- Upper half of a vacuum gripper for cartons up to 20 kg. It is the vacuum chamber and hangs on the end of a robot arm, so every gram counts.
- Datum: centre of its underside.
- Below: a port plate 260 x 330 with a gasket, held at twelve points: (±124, ±53), (±124, ±159) and (±42, ±159). The plate has lengthwise channels 6.5 deep that air can use.
- Above: a stem with a Ø42 foot on the centre, with four M6 threads on a 28 circle, on the x and y axes. Their screws come from inside the chamber, each with a bonded seal under its head.
- Three air fittings M10x1, with 6 mm of thread, at (±66, -95) and (0, 75).
- Vacuum up to 80 kPa; it must not leak or buckle.
- 300 a year, no tooling for this part.

A folded or welded box would be light, but has seams to leak. I mill it from one 6061 plate, 260 x 330 x 32 mm, open below. No tool is needed, and the only ways through the roof are the screw holes and the three fittings. It ends up at about 1.8 kg.

Two ribs each way, 3 mm thick, divide it into nine cells. They hold up the roof, so that it can be 3 mm thick over five cells: at 80 kPa a cell of 82 x 106 mm sees about 25 MPa. The roof is 6 mm thick where fittings need thread and 8 mm under the stem. The ribs come right down to the gasket; air passes beneath them through the plate's channels, so all nine cells act as one chamber.

The walls are only 4 mm thick. The cells' 18 mm corner radii allow a stout cutter, and leave solid metal at the corners and rib ends, which is where the twelve M4 threads go.

The part in FreeCAD (millimetres):

```python
"""Gripper body."""

import math
import FreeCAD as App
import Part
from FreeCAD import Vector

STEM_CIRCLE = 28
GRIP_W, GRIP_L, GRIP_H, GRIP_R = 260, 330, 32, 5
GRIP_WALL, GRIP_RIB, GRIP_RIBS, CELL_R, GRIP_SCREW_INSET = 4, 3, (42, 53), 18, 6
GRIP_ROOF, FITTING_ROOF, THIN_ROOF = 8, 6, 3  # under the stem, under the fittings, elsewhere
GRIP_ELBOWS = [(-66, -95), (66, -95)]
MANIFOLD = (0, 75)
PITCH = {3: 0.5, 4: 0.7, 5: 0.8, 6: 1, 8: 1.25, 10: 1.5, 12: 1.75}
CLEARANCE = {3: 3.4, 4: 4.5, 5: 5.5, 6: 6.6, 8: 9, 10: 11, 12: 13.5}
POINT = 0.3
UP = Vector(0, 0, 1)
DOWN = Vector(0, 0, -1)


def polar(r, angle, z=0):
    a = math.radians(angle)
    return (r * math.cos(a), r * math.sin(a), z)


def around(count, first=0):
    return [first + 360 * k / count for k in range(count)]


def grid(xs, ys):
    return [(x, y) for x in xs for y in ys]


def both(v):
    return (-v, v)


def span(ends):
    return sum(ends) / 2, ends[1] - ends[0]


def hole(at, along, d, depth, tap=None, tap_depth=0):
    """A drilled hole, at its full diameter to depth."""
    r = d / 2
    mouth = [(r, 0)]
    if tap:
        mouth = [(tap / 2, 0), (tap / 2, tap_depth), (r, tap_depth)]
    tool = turned([(0, 0), *mouth, (r, depth), (0, depth + POINT * d)])
    tool.Placement = App.Placement(Vector(*at), App.Rotation(UP, along))
    return tool


def tapped(at, along, m, length, through=False, pitch=None):
    """A thread; the drill goes three pitches further."""
    lead = pitch or PITCH[m]
    return hole(at, along, round(m - lead + 0.01, 1), length + 3 * lead, m, length + 2 * lead * through)


def turned(points):
    outline = Part.makePolygon([Vector(r, 0, z) for r, z in points + points[:1]])
    return Part.Face(outline).revolve(Vector(0, 0, 0), Vector(0, 0, 1), 360)


def bays(half, ribs, thickness):
    """Middle and width of the three rooms that two ribs leave between -half and half."""
    return [span(ends) for ends in ((-half, -ribs - thickness / 2), both(ribs - thickness / 2), (ribs + thickness / 2, half))]


def roof_over(x, y, w, h):
    covers = lambda p: abs(p[0] - x) < w / 2 and abs(p[1] - y) < h / 2
    return GRIP_ROOF if covers((0, 0)) else FITTING_ROOF if any(map(covers, (*GRIP_ELBOWS, MANIFOLD))) else THIN_ROOF


def rounded_block(x, y, w, h, r, height):
    """A block on z = 0 around (x, y), with rounded upright edges."""
    block = Part.makeBox(w, h, height, Vector(x - w / 2, y - h / 2, 0))
    return block.makeFillet(r, [e for e in block.Edges if e.BoundBox.ZLength > height / 2])


CELLS = [(x, y, w, h, CELL_R, GRIP_H - roof_over(x, y, w, h)) for (x, w), (y, h) in grid(*[bays(size / 2 - GRIP_WALL, ribs, GRIP_RIB) for size, ribs in zip((GRIP_W, GRIP_L), GRIP_RIBS)])]
GRIP_X, GRIP_Y = GRIP_W / 2 - GRIP_SCREW_INSET, GRIP_L / 2 - GRIP_SCREW_INSET
GRIP_SCREWS = grid(both(GRIP_X), both(GRIP_RIBS[1]) + both(GRIP_Y)) + grid(both(GRIP_RIBS[0]), both(GRIP_Y))
GRIP_RIM_HOLES = [tapped((x, y, 0), UP, 4, 11) for x, y in GRIP_SCREWS]
GRIP_ROOF_HOLES = [hole(polar(STEM_CIRCLE / 2, a, GRIP_H), DOWN, CLEARANCE[6], GRIP_ROOF + 0.5) for a in around(4)] + [tapped((*p, GRIP_H), DOWN, 10, FITTING_ROOF, True, 1) for p in (*GRIP_ELBOWS, MANIFOLD)]

part = rounded_block(0, 0, GRIP_W, GRIP_L, GRIP_R, GRIP_H)
part = part.cut([rounded_block(*cell) for cell in CELLS])
part = part.cut(GRIP_RIM_HOLES + GRIP_ROOF_HOLES)

result = part
Part.show(result)
```
